Through the side glass of a prize machine one can see the drive box under the roof. We want a coloured screen along each side, inside the glass, to hide it. Two per machine, 1,000 a year.

Heights are above the floor, and lengths run from the machine's front (-) to its rear (+).

- It hangs on the inner face of a painted steel flange, 646 mm long from -345 to 301, which reaches from 1684 down to 1648.
- Cross members under the roof leave free height up to 1706.
- The drive box's underside is at 1562.
- A front screen's back face is at -346, and a roof post begins at 308.

The screen carries nothing but itself. It's lit from the ceiling and wiped with a damp cloth. No screw heads may show through the glass.

The screen is a plain strip of purple acrylic, 3 mm thick. Its colour goes right through, so cut edges need no finish.

Its lower edge is at 1534, 28 mm under the drive box. The upper edge is at 1663, which makes it 129 mm high. That overlaps the flange by 15 mm for bonding and leaves 43 mm below the cross members.

An edge at 1560, just under the box, would hide it only from eyes at 1560 or higher. The box's side is 283 mm further in, so from 1500, where many adults' eyes are, and half a metre from the screen, its lowest 32 mm and its underside would show under the edge. The underside's far edge is 407 mm in, so to hide the whole box from 1500, the lower edge is at 1534 (1500 + 62 x 500/907).

Lower eyes still see some of the box, and a child sees all of it. To hide it from eyes at 1200, the edge would have to be at 1400 (1200 + 362 x 500/907), where the screen would cover the carousel as well. Whether the box may show to children is for the lead engineer to decide.

The bond has little to do: 646 x 129 x 3 mm of acrylic weighs about 300 g, and it hangs on 646 x 15 mm. So there are no holes and no screw heads.

At 646 mm it's as long as the flange, 1 mm behind the front screen and 7 mm short of the post. The front screen ends at 1560, so the lower edges step by 26 mm at the corner. Sheet laser cut with 2 mm corners suits either side of the machine, so there's only one part to stock.

The part in build123d (millimetres):

```python
"""Side header, drawn flat: x runs along it from its middle (-22 in the machine), y up from its lower edge (1534 above the floor), z through its thickness."""

from build123d import *

GLAZING_TOP = 1665
HEADER_Z = 1534  # hides the drive box from eyes at 1500, half a metre away
HEADER_T = 3
HEADER_SCREW_Z = 1655
SIDE_HEADER_L = 646
SKETCH_ON = {"x": (Plane.YZ, 1), "y": (Plane.XZ, -1), "z": (Plane.XY, 1)}  # sketch coordinates: (y, z), (x, z), (x, y)
CUT = Mode.SUBTRACT


def raise_sketch(sketch, axis, lo, hi, mode=Mode.ADD):
    """Extrudes a sketch that is square to the axis from lo to hi."""
    plane, way = SKETCH_ON[axis]
    extrude(plane.offset(way * lo) * sketch, amount=hi - lo, dir=plane.z_dir * way, mode=mode)


def rect(u0, u1, v0, v1, r=0):
    with BuildSketch() as s:
        with Locations(((u0 + u1) / 2, (v0 + v1) / 2)):
            RectangleRounded(abs(u1 - u0), abs(v1 - v0), r) if r else Rectangle(abs(u1 - u0), abs(v1 - v0))
    return s.sketch


def circles(d, spots=((0, 0),)):
    with BuildSketch() as s:
        with Locations(*spots):
            Circle(d / 2)
    return s.sketch


def holes(axis, lo, hi, d, spots=((0, 0),)):
    raise_sketch(circles(d, spots), axis, lo, hi, CUT)


length = SIDE_HEADER_L
screws = ()

with BuildPart() as p:
    raise_sketch(rect(-length / 2, length / 2, 0, GLAZING_TOP - 2 - HEADER_Z, 2), "z", 0, HEADER_T)
    if screws:
        holes("z", 0, HEADER_T, 5, [(x, HEADER_SCREW_Z - HEADER_Z) for x in screws])

result = p.part
```
